One finger has to free a locked pair of pliers through this lever, which pivots in the moving handle on a 3.5 mm rivet shank, the datum, with x rearward and y towards the finger. The handle is a channel 8 mm wide inside; its floor is 3.3 mm below the rivet at x = -9, and its wall edges fall from y = 5 at the rivet to y = -6 at x = 19 and -7 at x = 38. A 3 mm thick spur rests on the lever at x = -9 and must be raised by at least 1 mm against up to 370 N, friction included, with less than 100 N from the finger. It is used in damp places, and 200,000 are made a year.

370 N on a 9 mm arm against less than 100 N calls for a finger arm of over 33 mm. I make the lever 44.6 mm long behind the rivet, so the finger presses at about 39 mm and needs 370 × 9.2 / 39 = 87 N.

It is a channel pressed from 1.5 mm 16MnCr5, hardened and nickel plated; the folded sides make thin sheet stiff. The front is 7.6 mm wide, 0.2 mm a side inside the handle, and leaves 4.6 mm inside for the spur. It runs 14 mm ahead of the rivet, so the spur always lands on its floor, and that floor lies on the handle's.

Behind the handle's high walls the lever widens to 11 mm and becomes a shallow dish for the finger. The tail stands clear above the wall edges, which gives it room to swing. The width changes gradually, so the sheet can follow the press tool. Both sides are pierced 3.65 mm for the rivet.

The part in CadQuery (millimetres):

```python
"""Release lever."""

import cadquery as cq

LEVER_RIVET, PIN_PLAY = (3.5, 2.5), 0.15
LEVER_HOLE = LEVER_RIVET[0] + PIN_PLAY
SHEET, LEVER_SHEET, OPEN = 2, 1.5, 22
SIDE_PLAY = 0.1
GRIP_HALF = 6
LEVER_HALF, LEVER_R, LEVER_L, LEVER_END_R = GRIP_HALF - SHEET - 2 * SIDE_PLAY, 3, 44.6, 5
NOSE_TOP, LEVER_FROM = 1, -14
LEVER_NOSE = [(x, under, LEVER_HALF, LEVER_R) for x, under in [(-26, -0.6), (-18, -1.8), (-10, -3.05), (-2, -4.4), (6, -4.6)]]
LEVER_ROWS = [*LEVER_NOSE, (14, -3.8, LEVER_HALF, 3.2), (22, -2.8, 4.4, 3.9), (30, -1.4, 5.3, 4.9), (38, 0.3, 5.5, 5.2), (46, 1.9, 5.5, 5.2), (54, 3.4, 5.5, 5.2)]
LEVER_SIDE = [(LEVER_FROM, -7, 0), (45, -7, 0), (45, 3.2, 0), (29, 3.2, 25), (20, 1, 30), (9.5, 0.7, 12), (0, 4.6, 5), (-9, NOSE_TOP, 8), (LEVER_FROM, NOSE_TOP, 0)]


def profile(corners):
    points = [corner[:2] for corner in corners]
    sketch = cq.Sketch().polygon([*points, points[0]])
    for x, y, radius in corners:
        if radius:
            sketch = sketch.vertices(cq.selectors.NearestToPointSelector((x, y, 0))).fillet(radius).reset()
    return sketch


def round_tail(length, half, radius):
    """A tail's outline seen from above."""
    return profile([(-OPEN, -half, 0), (length, -half, radius), (length, half, radius), (-OPEN, half, 0)])


def lever_form(wall=0):
    """The lever's channel, which widens to a dish."""
    sections = []
    for x, under, half, radius in LEVER_ROWS:
        sketch = cq.Sketch().rect(OPEN - under - 2 * wall, 2 * (half - wall)).vertices().fillet(radius - wall).reset()
        plane = cq.Plane.named("YZ", origin=(x, (under + OPEN) / 2, 0))
        sections.append(sketch.faces().val().moved(cq.Location(plane)).outerWire())
    return cq.Workplane(obj=cq.Solid.makeLoft(sections))


side = cq.Workplane("XY").placeSketch(profile(LEVER_SIDE)).extrude(OPEN, both=True)
tail = cq.Workplane("XZ").placeSketch(round_tail(LEVER_L, GRIP_HALF, LEVER_END_R)).extrude(OPEN, both=True)
pin_hole = cq.Workplane("XY").circle(LEVER_HOLE / 2).extrude(OPEN / 2, both=True)

result = (
    lever_form()
    .cut(lever_form(LEVER_SHEET))
    .intersect(side)
    .intersect(tail)
    .cut(pin_hole)
)
```
